We need a holder for the small lamp board that shines out through the bow window of a model submarine. The board is 36 x 36 x 1.6 mm and weighs about 4 g. It stands on its lower edge and leans back 10 degrees from upright, its face toward the bow. Its lamps and plug begin 5 mm above that edge, so leave them free.

The holder sits on a flat ABS tray inside the dry hull. Measured from the board's lower edge, the tray offers 14 mm toward the bow and 8 mm aft, where a cable slot begins. The board may stay in for good. There is no load but handling. One a year.

Since the load is only a 4 g board, a small block with a slanted slot and a bead of epoxy do the whole job. It is printed in nylon powder, which makes the 10 degree slot without a special set-up and needs no tool for a single piece.

The block is 42 x 12 x 6 mm. The slot is 36.8 mm long and 2 mm wide, 0.4 mm over the board's thickness, so a printed surface still lets the board in. It is about 4 mm deep and stays below the lamps and plug. About 2 mm of floor remains under it, and 2.6 mm at each end keeps the board from sliding sideways. Left dry, the board could rock by about 6 degrees (0.4 mm of play over 4 mm of depth) and slip out upward. As it may stay in for good, it is bonded with epoxy, held flat against the slot's aft wall until that sets, which fixes the lean at 10 degrees.

The block reaches 8 mm forward of the board's edge and 4 mm aft. The leaning board's weight still falls within it. Its flat underside takes foam tape.

CAD program (FreeCAD, mm):

```python
"""Light foot."""

import FreeCAD as App
import Part
from FreeCAD import Vector

ROUGH = 0.4
BOARD_T = 1.6
LIGHT_W = 36
LIGHT_LEAN = 10


def slab(length, width, z0, z1, corner=0, at=App.Placement()):
    """A centred block with round upright corners."""
    block = Part.makeBox(length, width, z1 - z0, Vector(-length / 2, -width / 2, z0))
    if corner:
        upright = [e for e in block.Edges if e.BoundBox.ZLength > (z1 - z0) / 2]
        block = block.makeFillet(corner, upright)
    return block.transformed(at.toMatrix())


def pos(x, y, z=0):
    return App.Placement(Vector(x, y, z), App.Rotation())


LIGHT_SEAT = App.Placement(Vector(0, 0, 2), App.Rotation(Vector(1, 0, 0), 90 - LIGHT_LEAN))

foot = slab(LIGHT_W + 6, 12, 0, 6, 2, at=pos(0, -2))
slot = slab(LIGHT_W + 2 * ROUGH, 20, -ROUGH / 2, BOARD_T + ROUGH / 2, at=LIGHT_SEAT * pos(0, 10))

result = foot.cut(slot)
Part.show(result)
```
